Cables crossing a runway corner bracket rest partly on this short member, which also stops the bracket's curved rail from twisting down.

- It bridges 72.1 mm along the bracket's diagonal, from the flat face of a brace to the back of the curved rail. The flat is 75 mm wide; the rail's back bulges towards the strut with a 314.8 mm radius.
- Both neighbours are upright steel tubes 38.1 mm high, with 1.6 mm walls and 2 mm edge rounds.
- Its top lies 1 mm below their top edges and must give cables a broad, smooth rest.
- At worst the rail end carries 200 N with the brace end held.
- It is joined to both for good, in dry rooms.
- Yearly need: 10,000.

A broad rest and modest depth suit a rectangular tube laid on its side. I take 9.53 x 38.1 mm tube with a 1.6 mm wall in S235, which welds to the neighbours without trouble. It gives 38.1 mm of width under the cables, with 2 mm rounds along the edges.

Held at the brace, the strut sees 200 x 72 = 14.4 N m. Its section modulus in this position is about 409 mm³, so the stress is 35 MPa, far below the 235 MPa yield.

Both ends are sawn square, 72.1 mm apart. The rail's curve falls away by only 0.6 mm at the strut's edges, under half the wall, so a weld can bridge it and no shaped cut is needed. Tumbling takes off the saw burrs.

The part in CadQuery (millimetres):

```python
"""Strut, drawn on edge: X runs from the rail end to the brace end, and +Y is up in use."""

from math import sqrt
import cadquery as cq

TUBE_W = 9.53
TUBE_H = 38.1
TUBE_WALL = 1.6  # the nearest stock wall to 0.065 inch
TUBE_CORNER = 2
RAIL_R = 310  # on the centre line
SETBACK = 69  # from the runway's corner to the brace's face away from the strut, along a runway side at 45 degrees to the strut
RAIL_BACK_R = RAIL_R + TUBE_W / 2
RAIL_Y = -RAIL_BACK_R * (sqrt(2) - 1) - TUBE_W / 2  # centre lines, on the diagonal
BRACE_Y = -SETBACK / sqrt(2) - TUBE_W / 2
STRUT_L = BRACE_Y - RAIL_Y - TUBE_W

bore = (
    cq.Workplane("YZ")
    .rect(TUBE_W - 2 * TUBE_WALL, TUBE_H - 2 * TUBE_WALL)
    .extrude(STRUT_L)
    .edges("|X")
    .fillet(TUBE_CORNER - TUBE_WALL)
)

strut = (
    cq.Workplane("YZ")
    .rect(TUBE_W, TUBE_H)
    .extrude(STRUT_L)
    .edges("|X")
    .fillet(TUBE_CORNER)
    .cut(bore)
)

result = strut
```
